The rotor of a flat outer-rotor motor needs a disc that joins its steel yoke to the shaft. Peak torque 1.72 N m, speed up to 1,788 rpm. Heights z from the output face.

- Shaft: 5.02 mm, z 16.4-23; a knurl at z 17-19.4 drives, the ground seat from z 20 up centres.
- Rear bearing: 8 mm bore, z 22.4-25.9.
- Encoder magnet: 6 x 2.5 mm, top at z 26.4.
- Yoke: 64.6 mm bore, z 16.4-18.7.
- Magnets: 28, 5.5 mm wide, 1.5 mm thick, 63.8 mm outside, ending at z 16.4.
- Fixed parts below: stator 60 mm, z 16.3; coils to 57.2 mm, z 17.9; tube rim 37-40 mm, z 19.4. A slowly turning cage, 32 mm with an 11 mm bore, ends at z 20.3.
- Fixed parts above: a 15 mm boss at z 22.4, a lead guide at z 21.3 from 24.4 mm out, its inner end sloping up to z 22.9 at 19.4 mm, and feet at z 19.2 from 31.3 mm out.

The magnets pull hard, so fitters need a way to ease the rotor in and out. Make 1,500 a year.

Everything magnetic hangs on this disc, so it should be light and not magnetic itself. I choose 7075-T6, strong enough for two press fits. Bearing journal, shaft bore and yoke seat are turned in one chucking; milling touches nothing that centres.

The web is mostly 1.2 mm thick and follows the parts below it in steps: 0.6 mm over the coils, and 0.5 mm over tube and cage. Its raised centre stays 0.4 mm under the fixed boss. Six windows between 6 mm spokes save weight.

The rim is 64.69 mm, a 0.09 mm press in the yoke. From it 28 fingers, 1 mm high, reach between the magnets' ends. Their 5.6 mm gaps space the magnets for bonding and back up the glue.

The hub holds the encoder magnet in a pocket inside the 7.99 mm journal. Three M2.5 jacking holes on a 38 mm circle lie over the tube's rim, so screws can lower or lift the rotor.

The model, in FreeCAD:

```python
"""Rotor web."""

import math
import FreeCAD as App
import Part
from FreeCAD import Vector

LEAD_IN = 0.3
SPOKES = 6
SPOKE_ANGLE = 30
SUN_SHAFT_D = 5
REAR_JOURNAL_D = 7.99
INNER_SHOULDER_D = 9
Z_REAR_BEARING = 22.4
STATOR_D = 60
BOND_GAP = 0.02
POLES, AIR_GAP, MAGNET_T, MAGNET_W, MAGNET_L, Z_YOKE = 28, 0.4, 1.5, 5.5, 10, 6.4
YOKE_BORE = STATOR_D + 2 * (AIR_GAP + MAGNET_T)
YOKE_SEAT_D = 64.6
YOKE_PRESS = 0.09
YOKE_L = 12.3
RIM_BREAK = 0.15
FINGER_D, FINGER_H, FINGER_GAP = YOKE_BORE - 0.2, 1, MAGNET_W + 0.1  # the web's fingers space the magnets and take their torque
Z_STOP, Z_RIM = Z_YOKE + MAGNET_L, Z_YOKE + YOKE_L
Z_SKIRT = Z_STOP - FINGER_H
ROTOR_HUB_D, Z_HUB_END, Z_HUB_TOP = 10, 16.4, 26.2
WEB_T, WEB_D, CROWN_D, Z_WEB, Z_DISH = 1.2, 61.4, 41.2, 18.5, 20.8
DISH_D, KNEE_D, Z_KNEE, COIL_ROOM_D, Z_STEP, SKIRT_BORE = 33.2, 41.2, 19.9, 58.8, 17.5, 61.2  # the web's underside
VENT_R0, VENT_R1, WEB_SPOKE_W, VENT_CORNER = 14, 28.8, 6, 2.5
JACK_PCD = 38  # three M2.5 for jacking screws, which bear on the tube's rim and ease the rotor in and out
TARGET_D = 6
Z_TARGET = 23.9
ORIGIN, Z_AXIS = Vector(0, 0, 0), Vector(0, 0, 1)


def polar(r, angle):
    return r * math.cos(math.radians(angle)), r * math.sin(math.radians(angle))


def bolt_circle(d, count, start=0):
    return [polar(d / 2, start + k * 360 / count) for k in range(count)]


JACK_HOLES = bolt_circle(JACK_PCD, 3, SPOKE_ANGLE)


def half_section(*points):
    """A turned profile, from (radius, z) corners."""
    corners = [Vector(r, 0, z) for r, z in points]
    return Part.Face(Part.makePolygon(corners + corners[:1]))


def between_spokes(r0, r1, spoke_w, corner, z, height):
    """The six fields between six spokes; the first lies on +x."""
    base = Vector(0, 0, z)
    ring = Part.makeCylinder(r1, height, base).cut(Part.makeCylinder(r0, height, base))
    spoke = Part.makeBox(r1 + 1, spoke_w, height, Vector(0, -spoke_w / 2, z))
    fields = ring.cut([spoke.rotated(ORIGIN, Z_AXIS, k * 360 / SPOKES) for k in range(SPOKES)])
    upright = [e for e in fields.Edges if e.BoundBox.ZLength > height / 2]
    return fields.makeFillet(corner, upright).rotated(ORIGIN, Z_AXIS, SPOKE_ANGLE)


bore, hub, shoulder, journal = SUN_SHAFT_D / 2, ROTOR_HUB_D / 2, INNER_SHOULDER_D / 2, REAR_JOURNAL_D / 2
rim, crown, pocket = (YOKE_SEAT_D + YOKE_PRESS) / 2, CROWN_D / 2, TARGET_D / 2 + BOND_GAP
web = half_section(
    (bore, Z_TARGET), (bore, Z_HUB_END + LEAD_IN), (bore + LEAD_IN, Z_HUB_END), (hub, Z_HUB_END), (hub, Z_DISH),
    (DISH_D / 2, Z_DISH), (DISH_D / 2, Z_KNEE), (KNEE_D / 2, Z_KNEE), (KNEE_D / 2, Z_WEB), (COIL_ROOM_D / 2, Z_WEB),
    (COIL_ROOM_D / 2, Z_STEP), (SKIRT_BORE / 2, Z_STEP), (SKIRT_BORE / 2, Z_SKIRT), (FINGER_D / 2, Z_SKIRT), (FINGER_D / 2, Z_STOP),
    (rim - RIM_BREAK, Z_STOP), (rim, Z_STOP + RIM_BREAK), (rim, Z_RIM), (WEB_D / 2, Z_RIM), (WEB_D / 2, Z_WEB + WEB_T),
    (crown + Z_DISH - Z_WEB, Z_WEB + WEB_T), (crown, Z_DISH + WEB_T), (shoulder, Z_DISH + WEB_T), (shoulder, Z_REAR_BEARING),
    (journal, Z_REAR_BEARING), (journal, Z_HUB_TOP - LEAD_IN), (journal - LEAD_IN, Z_HUB_TOP), (pocket + LEAD_IN, Z_HUB_TOP),
    (pocket, Z_HUB_TOP - LEAD_IN), (pocket, Z_TARGET)).revolve(ORIGIN, Z_AXIS, 360)
web = web.cut(between_spokes(VENT_R0, VENT_R1, WEB_SPOKE_W, VENT_CORNER, Z_WEB, Z_HUB_TOP - Z_WEB))
gap = Part.makeBox(rim - STATOR_D / 2, FINGER_GAP, FINGER_H, Vector(STATOR_D / 2, -FINGER_GAP / 2, Z_SKIRT))
web = web.cut([gap.rotated(ORIGIN, Z_AXIS, k * 360 / POLES) for k in range(POLES)])
web = web.cut([Part.makeCylinder(2.5 / 2, Z_HUB_TOP - Z_SKIRT, Vector(x, y, Z_SKIRT)) for x, y in JACK_HOLES])

result = web.removeSplitter()
Part.show(result)
```
